Two of these sit in each gripper, turned half round from each other, and carry its fingers: 240 a year.

Datum is the axis of the drive pinion, with x along the jaw's travel. The pinion is steel, module 0.5, 24 teeth, 20°, 7 mm wide. It pushes each jaw with 25 N. Your part slides in an anodised aluminium channel whose side walls are at y = 5.45 (open to the pinion) and y = 13.05, 8 mm deep, closed by a plastic cover. The channel ends 22 mm from the pinion axis.

In the position drawn, the finger's M2.5 screws are at x = 7 and 12, y = 10; they come through the cover and need at least 6 mm of thread. From there the jaw moves 2 mm inward and 6 mm outward. The tube is gripped about 17 mm above the middle of the channel, so the part must not tilt noticeably. It runs without regular greasing.

Brass C360 slides on anodised aluminium and against a steel pinion with little lubrication, and it machines quickly. The body is milled from bar and its teeth are cut afterwards.

It fills its channel with 0.05 mm of play on every side: 7.9 mm high, and 7.5 mm from tooth tips to back. Length keeps it from tilting. At 26 mm long, 0.1 mm of total play lets the grip point move about 0.1 x 17 / 26 = 0.07 mm along the travel. Crosswise only the height of 7.9 mm guides it, and the play there is about 0.2 mm. It runs from x = -11 to 15, so at full opening it ends at 21 mm, inside the channel.

Teeth cover the whole length, so there is mesh throughout the travel. At the pitch line a tooth is 0.75 mm thick; even alone it sees only 25 / (7 x 0.75) = 4.8 MPa in shear. The M2.5 threads go right through, with 1.75 mm of brass behind them and 2.1 mm to the tooth roots.

The model, in FreeCAD:

```python
"""Jaw rack."""

import math
import FreeCAD as App
import Part
from FreeCAD import Vector

MODULE = 0.5
PINION_TEETH = 24
BACKLASH = 0.04
RACK_GAPS = range(-7, 10)
PITCH_RADIUS = MODULE * PINION_TEETH / 2
JAW_X = (-11, 15)
JAW_BACK = 13
JAW_THICK = 7.9
JAW_SCREWS = [(7, 10), (12, 10)]


def prism(corners, low, high):
    points = [Vector(x, y, low) for x, y in corners]
    return Part.Face(Part.makePolygon(points + points[:1])).extrude(Vector(0, 0, high - low))


def block(x, y, z):
    return Part.makeBox(x[1] - x[0], y[1] - y[0], z[1] - z[0], Vector(x[0], y[0], z[0]))


slope, gap = math.tan(math.radians(20)), math.pi * MODULE / 4 + BACKLASH / 2
rack = block(JAW_X, (PITCH_RADIUS - MODULE, JAW_BACK), (0, JAW_THICK))
cuts = []
for k in RACK_GAPS:
    x = k * math.pi * MODULE
    cuts.append(prism([(x + side * (gap - rise * slope), PITCH_RADIUS + rise) for side, rise in ((-1, -1.1 * MODULE), (1, -1.1 * MODULE), (1, 1.25 * MODULE), (-1, 1.25 * MODULE))], 0, JAW_THICK))
for x, y in JAW_SCREWS:
    cuts.append(Part.makeCylinder(2.5 / 2, JAW_THICK, Vector(x, y, 0)))

result = rack.cut(cuts)
Part.show(result)
```
